- What it does: shuts the opening in a robot's turntable where the cables come up, against water and dirt.
- Datum: swivel axis, at the upper edge of the opening.
- Opening: 96 mm, as cast; the roof round it falls away outward by about 9 degrees.
- Beside it: behind, the upright wall of the swivel motor's pedestal, 54.7 mm from the axis and 48 mm high; in front, the column, 65 mm from the axis, with a 16 mm fillet at its foot that starts at the opening's edge.
- Below: a fixed steel tube, 90 mm outside, ends 29 mm under the edge.
- Cables: one round bundle in a fabric sleeve, 54 mm, rising straight along the axis. It twists against the turntable as the robot swivels ±180 degrees.
- It must come off by hand, without tools.
- Hall air, 5 to 40 °C; 300 a year.

The opening is rough and the sleeve turns, so the boot has to grip the one and slide on the other. Pressed EPDM does both in one piece.

Its lower spigot is 97.6 mm across for the 96 mm hole and holds by its own squeeze. It tapers at the end to start easily. It goes 16 mm deep and stays 13 mm above the steel tube, which doesn't turn with it. A 106 mm rim rests on the roof and stops it from going further. It can't be much wider: the motor's pedestal is only 1.7 mm away.

From there a cone with a wall of 3 to 4 mm rises to a neck 50 mm above the opening, so water runs outward. The neck's bore is 53 mm on a 54 mm sleeve. Its lip is only 2 mm thick, which keeps the pressure light enough for the sleeve to twist.

The mould parts under the rim, and one core forms the open inside.

The model, in CadQuery:

```python
"""Swivel boot. A rubber cone that shuts the top of axis 1; its lip wipes the harness's sleeve and lets it twist."""

import cadquery as cq

SWIVEL_TUBE_D = 90
BOOT_SPIGOT = 16
BOOT_RIM = 53
BOOT_H = 50
BOOT_WALL = 4
SLEEVE_D = 54

spigot, neck = SWIVEL_TUBE_D / 2 + 3.8, SLEEVE_D / 2 - 0.5
outside = [(spigot - 1.5, -BOOT_SPIGOT), (spigot - 0.2, 3 - BOOT_SPIGOT), (spigot, 0), (BOOT_RIM, 0), (BOOT_RIM - 0.2, BOOT_WALL), (spigot - 2, BOOT_WALL + 1),
           (neck + 2.5, BOOT_H - 10), (neck + 2, BOOT_H)]
inside = [(spigot - BOOT_WALL - 1, -BOOT_SPIGOT), (spigot - BOOT_WALL - 1.4, 2), (neck + 0.2, BOOT_H - 12), (neck, BOOT_H)]


def round_at(body, radius, *heights):
    """Rounds the circular edges that lie at the given heights."""
    edges = body.edges("%CIRCLE").filter(lambda e: any(abs(e.Center().z - z) < 1e-4 for z in heights))
    return edges.fillet(radius)


boot = (
    cq.Workplane("XZ")
    .polyline(outside + inside[::-1])
    .close()
    .revolve(360, (0, 0, 0), (0, 1, 0))
)
boot = round_at(boot, 6, BOOT_H - 10, BOOT_H - 12)
boot = round_at(boot, 3, 2)
boot = round_at(boot, 2, BOOT_WALL, BOOT_WALL + 1)

result = boot
```
